Two upright steel levers, with 102 mm between their inner faces, lift the squeegee of a floor scrubber, and this part joins them and holds the upright swivel bearing between them. The bearing's housing has a 56 mm body that passes through from above and an 84 mm flange, 6 mm thick, with four M5 screws, 12 mm long, on a 70 mm circle at 45 degrees to the levers. Raised, the squeegee's 12 kg hang 0.35 m behind the swivel and tilt the housing with 41 N m; the place is wet, and 300 are built a year.

The tilting moment has to pass from four screws to the two levers. Fore and aft the screws are 49.5 mm apart, so each pulls or presses with 41 / 0.0495 / 2 = 414 N, 26 mm from the nearer lever. Spread over half the plate's length, 42 mm, that bends 6 mm steel to 43 MPa, so 6 mm S235 is enough.

The plate is 84 mm long, as long as the flange, which gives a full-length weld along each lever. Its 102 mm width sets the levers' distance during welding.

The bore is 56.3 mm, so the housing drops through and its flange bears flat. The four holes are tapped M5 in the plate, where the 12 mm screws find 6 mm of thread below the flange, and no nuts have to be reached between the levers. Outline and holes are laser cut in one go, and the welded arm is powder coated.

CAD program (build123d, mm):

```python
"""Yoke."""

import math
from build123d import *

PLATE_T = 6
PLAY = 0.5
FLOAT_PIN = 120
LARGE_WASHER = (10.5, 30, 2.5)  # ISO 7093 M10
FLOAT_Y = (FLOAT_PIN - PLATE_T) / 2 - LARGE_WASHER[2] - PLAY  # from the bore's centre to the middle of a lever's thickness
KINGPIN_CARTRIDGE = ((25, 47, 12), 56, 47, 84, 70, (40, 16))
KINGPIN_BEARING, KINGPIN_HOUSING_D, KINGPIN_HOUSING_L, YOKE_L, KINGPIN_PCD, KINGPIN_HEAD = KINGPIN_CARTRIDGE


def polar(pcd, count, start=0, about=(0, 0)):
    turns = [math.radians(start + 360 * k / count) for k in range(count)]
    return [(about[0] + pcd / 2 * math.cos(a), about[1] + pcd / 2 * math.sin(a)) for a in turns]


def holes(d, points):
    """Round holes in the sketch at hand."""
    with Locations(*points):
        Circle(d / 2, mode=Mode.SUBTRACT)


with BuildPart() as p:
    with BuildSketch():
        Rectangle(YOKE_L, 2 * FLOAT_Y - PLATE_T)
        holes(KINGPIN_HOUSING_D + 0.3, [(0, 0)])
        holes(5, polar(KINGPIN_PCD, 4, 45))
    extrude(amount=PLATE_T)

result = p.part
```
